A soft three-armed brush sweeps dust from the edge of a floor robot's path. It needs a rigid core that joins its rubber to the drive shaft. Heights in mm, up from the core's lowest face.
- Shaft from above: a hexagon whose end lies at 4.2 and whose round shoulder lies at 10.5. It is 6.5 across flats at the shoulder and tapers by 0.6° a side to 6.37 at its end. A fixed face begins at 10.9.
- One 2.9 screw from below holds the brush to the shaft; its pan head is 5.5 across and 2.4 high and must not stand proud.
- The rubber is moulded round the core from 0 to 5.2. Its outside radius is 5.6 at height 0 and about 10.8 at 2.5.
- Torque: 0.12 N m when the brush jams.
- Hair, grit and damp floors; the owner replaces worn brushes.
- 50,000 a year.

Rubber alone would let the hexagon slip, so the core is ABS, moulded first and laid into the rubber's mould. Its boss is 11.6 mm across and has a socket 6.6 mm across flats at its mouth and 6.3 mm deep, tapered like the shaft. That leaves 1.9 mm of wall at the hexagon's corners. The boss ends at 10.5, against the shaft's shoulder and clear of the fixed face.

The torque enters the rubber through a flange 17.6 mm across and 1.2 mm thick. Six holes of 1.6 mm let the rubber run through it. Each plug of rubber takes 120 / (6 × 7.1) = 2.8 N, or 1.4 MPa in shear, so the joint does not rely on adhesion. About 2 mm of rubber remains outside the flange.

A 6.8 mm recess, 2.4 mm deep, sinks the screw's head level with the lowest face. Between head and shaft 1.8 mm of ABS is clamped.

CAD program (build123d, mm):

```python
"""Brush hub. Its lowest face, from which the brief counts heights, lies at Z = 11 here."""

from math import cos, radians, sin
from build123d import *

DRAFT = 0.6  # degrees
LARGE, SMALL, TINY = 2.9, 2.2, 2  # thread-forming screws
CLEAR = {LARGE: 3.2, SMALL: 2.5, TINY: 2.1}
HUB_Z = (11, 21.5)
BRUSH_ANGLE = -84
BRUSH_FLANGE_D = 17.6
BRUSH_FLANGE_Z = (13.6, 14.8)


def polar(r, angle, about=(0, 0)):
    return about[0] + r * cos(radians(angle)), about[1] + r * sin(radians(angle))


def shape(*points):
    """An outline through corners (x, y) or (x, y, fillet); ("arc", x, y) lies on an arc between its neighbours."""
    edges, corners = [], [p for p in points if p[0] != "arc"]
    for k, p in enumerate(points):
        after = points[(k + 1) % len(points)]
        if p[0] == "arc":
            edges.append(Edge.make_three_point_arc(points[k - 1][:2], p[1:], after[:2]))
        elif after[0] != "arc":
            edges.append(Edge.make_line(p[:2], after[:2]))
    face = Face(Wire(edges))
    for x, y, *radius in corners:
        if radius and radius[0]:
            face = face.fillet_2d(radius[0], [face.vertices().sort_by_distance((x, y, 0))[0]])
    return face if face.normal_at().Z > 0 else -face


def discs(d, *centres):
    return [Face(Wire.make_circle(d / 2, Plane((x, y, 0)))) for x, y in centres or [(0, 0)]]


def faces(outlines):
    return [f for o in (outlines if isinstance(outlines, (list, tuple)) else [outlines]) for f in (faces(o) if isinstance(o, (list, tuple)) else o.faces())]


def prism(outlines, z0, z1, draft=DRAFT, on=Plane.XY):
    """Outlines extruded from level z0, where they are widest, to z1."""
    way, solids = Vector(0, 0, 1 if z1 > z0 else -1), []
    for face in faces(outlines):
        solid = Solid.extrude(Pos(0, 0, z0) * face, (0, 0, z1 - z0))
        if draft:
            solid = solid.draft([f for f in solid.faces() if abs(f.normal_at().Z) < 0.01], Plane((0, 0, z0), z_dir=way), draft)
        solids.append(solid.moved(Location(on)))
    return solids


def pocket(outlines, z0, z1, draft=DRAFT, on=Plane.XY):
    add(prism(outlines, z0, z1, draft, on), mode=Mode.SUBTRACT)


def hexagon(across):
    return shape(*[polar(across / 2 / cos(radians(30)), 60 * k) for k in range(6)])


def spun(outline, angle):
    return [f.rotate(Axis.Z, angle) for f in faces(outline)]


def brush_core():
    """The rigid hub as the arms are moulded round it: a boss, and a flange with holes that key the rubber."""
    (z0, z1), (f0, f1) = HUB_Z, BRUSH_FLANGE_Z
    flange = discs(BRUSH_FLANGE_D)[0] - discs(1.6, *[polar(7.1, 30 + 60 * k) for k in range(6)])
    return prism(discs(9.2), f0, z0, 0) + prism(flange, f0, f1, 0) + prism(discs(11.6), f1, z1)


z0, z1 = HUB_Z
with BuildPart() as hub:
    add(brush_core())
    pocket(spun(hexagon(6.6), -BRUSH_ANGLE), z1, z0 + 4.2)
    pocket(discs(6.8), z0, z0 + 2.4, 2)
    pocket(discs(CLEAR[LARGE]), z0, z1, 0)

result = hub.part
```
